This piece joins a quadcopter's folding arm to its hinge. Datum: pin axis; x outward, z up, y along the pin; mm.

- Pin 10, in two bushes 12 across and 12 long with 0.9 flanges; lug faces at y ±37.
- Tube, 35 across, along y at x 40, z 21; it is straight only between y ±60, and bends beyond. An outer cap clamps it by M4 screws at y 0, ±24, ±48, 22 above and below its axis; 6 mm dowels enter it at y ±48.
- Lift presses the piece with 114 N m on the base's face, x −22, up to z 39. The tube twists with 99 N m.
- Folds down 86° onto a face at x −11, z −14 to −27.
- A sprung 8 mm pin, at x 0, z 36, enters 8 deep from −y. The rising arm must push it back by 8.
- Leads pass from a 54 × 24 window at z 21.5 into the tube, and bend at the hinge.
- 400 a year, outdoors.

Lift should go into a face, not into the latch. The piece's back is flat at x −22 from z 18 upward. It meets the base about 33 above the pin, so 114 N m becomes 3.4 kN there.

6061 is milled: the side profile from both ends, then seat, window, fork and ramp. No casting tool pays at 400 a year.

The hinge part is 72 wide, which leaves 0.1 beside each bush flange. The clamp is 120 long, so five screws fit in each row. Its seat is bored 35.1, and the joint face stops 0.5 short of the tube's axis, so that the cap grips.

A 54 × 26 window, from y −26 to 28, carries the leads. Between the bushes the nose is cut open, 46 wide, where they bend.

The underside has a flat set at the fold angle, so the folded arm rests on a surface and not on an edge. A ramp, 9 deep over 15, pushes the latch pin back as the arm rises. It sets the window's −y side: with that side at y −28, like the other, the wall would be only 8 thick, and the ramp would break into the window and start at a knife edge level with the pin's tip. At y −26 the wall is 10 thick, which leaves an edge 1 thick at the ramp's foot, 1 further in than the tip. The wall then covers 1 of the base's window, where no lead runs.

The model, in build123d:

```python
"""Hinge knuckle. Its back bears on the base in flight, and its heel lies flat on the stop when the arm is folded."""

import math
from build123d import *

PITCH = {3: 0.5, 4: 0.7, 5: 0.8, 6: 1.0}
SPARE = 3  # pitches of drilled hole under a blind thread
LEAD_IN = 0.5
ARM_D = 35
ARM_X, ARM_Z = 230, 420
DOWEL = (6, 8)
DOWEL_Y = 48
SEAT_D = ARM_D + 0.1
PIN_X, PIN_Z, FOLD = 190, 399, 86  # the pin's place in the aircraft, and the fold in degrees
TUBE_X, TUBE_Z = ARM_X - PIN_X, ARM_Z - PIN_Z
BUSH_D = 12
BASE_FACE = -22
KNUCKLE_HALF, KNUCKLE_NOSE, KNUCKLE_HEEL, KNUCKLE_PAD = 36, 11, 32, 18
KNUCKLE_WINDOW, KNUCKLE_WINDOW_Y, KNUCKLE_WINDOW_Z, KNUCKLE_WINDOW_R = (54, 26), 1, 22, 8.5  # off centre, to leave a wall behind the latch pin's ramp
KNUCKLE_FORK, FORK_TOP = 46, 14  # the nose is open between the bushes, where the leads bend
STOP_X = -KNUCKLE_NOSE
CLAMP_HALF, CLAMP_H, CLAMP_GAP, CLAMP_BACK, CLAMP_BEVEL = 60, 26, 0.5, 25, 8
CLAMP_THREAD = 11
CLAMP_SCREWS = [(24 * k, z) for k in range(-2, 3) for z in (22, -22)]  # y, z from the tube's axis
LATCH_X, LATCH_Z, LATCH_D, LATCH_TRAVEL = 0, 36, 8, 9
LATCH_RAMP = 15  # the length over which the rising knuckle lifts the latch pin
LATCH_HOLE = 9
ON_FLOOR = (Align.CENTER, Align.CENTER, Align.MIN)
UP = (0, 0, 1)
RIGHT = (-1, 0, 0)
AFT = (0, 1, 0)


def facing(at, way):
    """The place whose z axis points along way."""
    return Plane(at, x_dir=(0, 1, 0) if abs(Vector(way).X) > 0.99 else None if Vector(way).X else (1, 0, 0), z_dir=way).location


def boss(at, way, d, length, mode=Mode.ADD):
    with Locations(facing(at, way)):
        Cylinder(d / 2, length, align=ON_FLOOR, mode=mode)


def bore(at, way, d, depth, lead_in=0):
    boss(at, way, d, depth, Mode.SUBTRACT)
    if lead_in:
        with Locations(facing(at, way)):
            Cone(d / 2 + lead_in, d / 2, lead_in, align=ON_FLOOR, mode=Mode.SUBTRACT)


def tapped(at, way, d, depth, pitch=None):
    """A blind thread, and the drilled hole under it."""
    pitch = pitch or PITCH[d]
    bore(at, way, d, depth)
    bore(at, way, d - pitch, depth + SPARE * pitch)


def block(x, y, z, r=0, mode=Mode.ADD, along=Axis.Z):
    """A block between the given bounds, with the four edges along one axis rounded."""
    spans = [sorted(span) for span in (x, y, z)]
    box = Solid.make_box(*(b - a for a, b in spans), Plane(Vector(*(a for a, b in spans))))
    add(box.fillet(r, box.edges().filter_by(along)) if r else box, mode=mode)


def about(size, middle=0):
    return middle - size / 2, middle + size / 2


RAMP_TOP, RAMP_FOOT = Vector(BASE_FACE + LATCH_RAMP, -KNUCKLE_HALF), Vector(BASE_FACE, LATCH_TRAVEL - KNUCKLE_HALF)
RAMP_END = RAMP_TOP + (RAMP_TOP - RAMP_FOOT)

joint, low, high, back = TUBE_X - CLAMP_GAP, TUBE_Z - CLAMP_H, TUBE_Z + CLAMP_H, TUBE_X - CLAMP_BACK
pad = Vector(BASE_FACE, KNUCKLE_PAD)
throat = (pad.normalized() * KNUCKLE_NOSE).rotate(Axis.Z, math.degrees(math.acos(KNUCKLE_NOSE / pad.length)))
heel = [Vector(STOP_X, -along).rotate(Axis.Z, FOLD) for along in (0, KNUCKLE_HEEL)]
with BuildPart() as knuckle:
    with BuildSketch(Plane.XZ):
        Polygon(*heel, (joint, low), (joint, high), (BASE_FACE + 4, high), (BASE_FACE, high - 4), pad, throat, align=None)
        Circle(KNUCKLE_NOSE)
    extrude(amount=KNUCKLE_HALF, both=True)
    with BuildSketch(Plane.XZ):
        Polygon((joint, low), (joint, high), (back + CLAMP_BEVEL, high), (back, high - CLAMP_BEVEL), (back, low + CLAMP_BEVEL), (back + CLAMP_BEVEL, low), align=None)
    extrude(amount=CLAMP_HALF, both=True)
    bore((TUBE_X, -CLAMP_HALF, TUBE_Z), AFT, SEAT_D, 2 * CLAMP_HALF)
    block((BASE_FACE, joint), about(KNUCKLE_WINDOW[0], KNUCKLE_WINDOW_Y), about(KNUCKLE_WINDOW[1], KNUCKLE_WINDOW_Z), KNUCKLE_WINDOW_R, Mode.SUBTRACT, Axis.X)
    block((2 * BASE_FACE, KNUCKLE_NOSE), about(KNUCKLE_FORK), (-2 * KNUCKLE_NOSE, FORK_TOP), KNUCKLE_WINDOW_R, Mode.SUBTRACT)
    with BuildSketch(Plane.XY.offset(FORK_TOP)):  # the latch pin's ramp
        Polygon(RAMP_FOOT, (BASE_FACE, RAMP_END.Y), RAMP_END, align=None)
    extrude(amount=high, dir=UP, mode=Mode.SUBTRACT)
    for side in (1, -1):
        bore((0, side * KNUCKLE_HALF, 0), (0, -side, 0), BUSH_D, KNUCKLE_HALF, LEAD_IN)
        bore((TUBE_X, side * DOWEL_Y, TUBE_Z), RIGHT, DOWEL[0], CLAMP_BACK)
    bore((LATCH_X, -KNUCKLE_HALF, LATCH_Z), AFT, LATCH_D + 0.1, LATCH_HOLE, LEAD_IN)
    for y, z in CLAMP_SCREWS:
        tapped((joint, y, TUBE_Z + z), RIGHT, 4, CLAMP_THREAD)

result = knuckle.part
```
